On a chain wrench the user pulls the chain's free tail through the head to tighten the loop. This part is what the finger pulls, and it also keeps the chain from slipping out of the head.

- It attaches to the last link of a 06B-2 duplex chain. The two end bushes lie on one axis, 10.24 mm apart between centres, with a 3.4 mm bore. The link is 18.6 mm wide over its plates, which reach 4.1 mm past that axis.
- The head's passage is 24 mm wide. The part must not go through it at a pull of 100 N.
- Inside, there must be room for a gloved fingertip of 16 mm.
- It has to go on after the chain is threaded.
- Oil, dirt and damp. One per wrench, 20,000 a year.

One piece of 1.6 mm spring wire does both jobs. It is bent in a single plane on a wire former and zinc plated. Plating leaves hydrogen in wire this hard, and it could snap when the bow is opened, so the loops are baked at about 200 °C for a day, starting within four hours of plating. Spring steel lets the bow be opened to enter one bush after the other, and then it closes by itself.

The bow has a radius of 14 mm, so it measures 29.6 mm over the wire, 5.6 mm more than the passage. That alone wouldn't hold, as an open bow could be squeezed narrow. The two hooks therefore run right through their bushes and end 0.4 mm apart between the strands. Squeezed, they butt and prop the bow open. I estimate 120 N to force it through, which a pull test must confirm.

The bow reaches 24.5 mm from the bush axis, which leaves 19.6 mm between wire and link for the finger. The hooks are bent at 3.2 mm radius, twice the wire's diameter, so the wire doesn't crack.

The part in FreeCAD (millimetres):

```python
"""Tail loop."""

from math import cos, radians, sin, tan
import FreeCAD as App
import Part
from FreeCAD import Vector

LOOP_WIRE, LOOP_R, LOOP_L, LOOP_SPLAY, LOOP_GAP, LOOP_BEND = 1.6, 14, 24.5, 20, 0.4, 3.2


def loop_path():
    """A bow whose two hooks enter the last bushes."""
    splay = radians(LOOP_SPLAY)
    side_x = LOOP_L - LOOP_R - LOOP_R * sin(splay)
    side_y = LOOP_R * cos(splay)
    mouth = side_y - side_x * tan(splay)

    # the bend starts and ends this far from the corner at the mouth
    half_turn = (radians(90) - splay) / 2
    setback = LOOP_BEND * tan(half_turn)
    bend_y = mouth - setback
    bend_mid = (LOOP_BEND * (1 - cos(half_turn)), bend_y + LOOP_BEND * sin(half_turn))
    bend_end = (setback * cos(splay), mouth + setback * sin(splay))

    curves = [
        Part.LineSegment(Vector(0, LOOP_GAP / 2, 0), Vector(0, bend_y, 0)),
        Part.Arc(Vector(0, bend_y, 0), Vector(*bend_mid, 0), Vector(*bend_end, 0)),
        Part.LineSegment(Vector(*bend_end, 0), Vector(side_x, side_y, 0)),
        Part.Arc(Vector(side_x, side_y, 0), Vector(LOOP_L, 0, 0), Vector(side_x, -side_y, 0)),
        Part.LineSegment(Vector(side_x, -side_y, 0), Vector(bend_end[0], -bend_end[1], 0)),
        Part.Arc(
            Vector(bend_end[0], -bend_end[1], 0),
            Vector(bend_mid[0], -bend_mid[1], 0),
            Vector(0, -bend_y, 0),
        ),
        Part.LineSegment(Vector(0, -bend_y, 0), Vector(0, -LOOP_GAP / 2, 0)),
    ]
    return Part.Wire([curve.toShape() for curve in curves])


path = loop_path()
diameter = LOOP_WIRE

profile = Part.Wire(
    [Part.makeCircle(diameter / 2, Vector(0, LOOP_GAP / 2, 0), Vector(0, 1, 0))]
)
result = path.makePipeShell([profile], True, False)

Part.show(result)
```
